- The rear section of a passenger van's roof skin; it also carries a small sensor head.
- Datum: road under the front axle; x to the tail, y to the right, z up.
- The roof is level at z 1,927. Sides and tail roll down from it with a 135 mm radius. The skin ends at z 1,902, where y is ±765 and x is 3,860; the corners between them are round in plan about x 3,745, y ±650. Side and corner panels are welded on there. At the tail, between y ±650, two rear doors shut 4 mm below the edge; their rubber seal, 8 mm thick, is bonded inside it up to z 1,914.
- The roof panel ahead ends at x 2,730, over a cross bow. More bows lie at x 3,250 and 3,725.
- Sensor head: M6 screws from below at x 3,615, y ±40; two 5 mm leads at y 0.
- Its cover: 4.8 mm screws from below at (3,530, ±45) and (3,665, ±93).
- A stop lamp's lead enters the rear roll at y 0, z 1,914.
- Rain, sun, car washes. 2,000 a year.

The rolled edges run round two corners, so a folded sheet cannot make this shape. It is drawn from 0.8 mm DC01, a soft drawing steel. The draw is only 25 mm deep over about 1,130 × 1,530 mm, and every wall opens toward the punch, so one draw and a trim are enough.

The bows hold up the flat area, so the skin needs no ribs. The seam with the panel ahead lies over a bow, so both sheets can be welded down there.

Holes are kept small because each is a possible leak. The sensor's screws get 7 mm, its leads one 14 mm hole for a sealing grommet, the cover's screws 6 mm and the lamp's lead 8 mm. All but the lamp's hole lie on the level face and can be pierced in one stroke.

The brief fixes the place of the lamp's hole, and the doors' seal lies behind it: uncut, the seal leaves only about 2 mm of the hole open, and the lead is 4 mm thick. So the seal's designer is asked for a notch in its upper edge at y 0, 8 mm wide and cut down to the hole's lower edge, about 6 mm deep on the bonded face, before the seal is bonded in. The cut must go through the seal's full thickness, square to the skin: a level one would leave the lead a way only 3.4 mm high. About 19 mm of its bonded width remains below the notch.

The part in OpenSCAD (millimetres):

```openscad
// Rear roof.

$fn = 192;

SIDES = [1, -1];

SKIN = 0.8;
SIDE_FOOT = [950, 250];
SIDE_LEAN = -8;
SIDE_ARCS = [[3600, 0], [2600, 9.5], [9400, 13.5], [135, 90]];  // radius, lean at its end
B_SEAM = 1440;
TAIL_X = 3745;
TAIL_Y = 650;

// A point (y, z) of the side's section, at a depth under the skin
function side_point(lean, depth = 0, p = SIDE_FOOT, start = SIDE_LEAN, k = 0) =
    k == len(SIDE_ARCS)
        ? p - depth * [cos(lean), sin(lean)]
        : let (radius = SIDE_ARCS[k][0], stop = min(lean, SIDE_ARCS[k][1]))
          side_point(lean, depth,
                     p + radius * [cos(stop) - cos(start), sin(stop) - sin(start)],
                     stop, k + 1);

ROOF = side_point(90)[1];
EDGE_RADIUS = SIDE_ARCS[3][0];
EDGE_LEAN = SIDE_ARCS[2][1];    // where the roof's rounded edge begins
EDGE_STEPS = 48;

// The lean of the roof's rounded edge where it is this high.
function edge_lean(z) = asin(1 - (ROOF - z) / EDGE_RADIUS);

EAVE = 1902;
ROOF_SEAM = 2730;
REAR_LIDAR_X = 3615;
LIDAR_FEET = [[0, -40], [0, 40]];
LEAD_HOLE = 14;
REAR_POD_SCREWS = [for (s = SIDES, p = [[-85, 45], [50, 93]]) [REAR_LIDAR_X + p[0], s * p[1]]];
STOP_LAMP_Z = 1914;  // the doors' seal needs a notch behind this hole

// The tail's corner about the origin, all the way round.
module corner_slab(depth) {
    edge = [for (k = [0 : EDGE_STEPS])
        side_point(EDGE_LEAN + (90 - EDGE_LEAN) * k / EDGE_STEPS, depth) - [TAIL_Y, 0]];
    rotate_extrude()
        polygon(concat([[0, edge[0][1]]], edge, [[0, edge[EDGE_STEPS][1]]]));
}

// Sides, corners, tail and roof in one.
module rear_slab(depth) {
    hull()
        for (x = [B_SEAM, TAIL_X], s = SIDES)
            translate([x, s * TAIL_Y, 0])
                corner_slab(depth);
}

module pin(diameter) {
    cylinder(d = diameter, h = 12, center = true);
}

module roof_holes(points, diameter) {
    for (p = points)
        translate([p[0], p[1], ROOF])
            pin(diameter);
}

module stop_lamp_hole() {
    lean = edge_lean(STOP_LAMP_Z);
    translate([TAIL_X - TAIL_Y + side_point(lean)[0], 0, STOP_LAMP_Z])
        rotate([0, 90 - lean, 0])
            pin(8);
}

module rear_roof() {
    difference() {
        intersection() {
            rear_slab(0);
            translate([ROOF_SEAM, -1000, EAVE])
                cube([4200 - ROOF_SEAM, 2000, 2000 - EAVE]);
        }
        rear_slab(SKIN);
        roof_holes([for (p = LIDAR_FEET) p + [REAR_LIDAR_X, 0]], 7);
        roof_holes([[REAR_LIDAR_X, 0]], LEAD_HOLE);
        roof_holes(REAR_POD_SCREWS, 6);
        stop_lamp_hole();
    }
}

rear_roof();
```
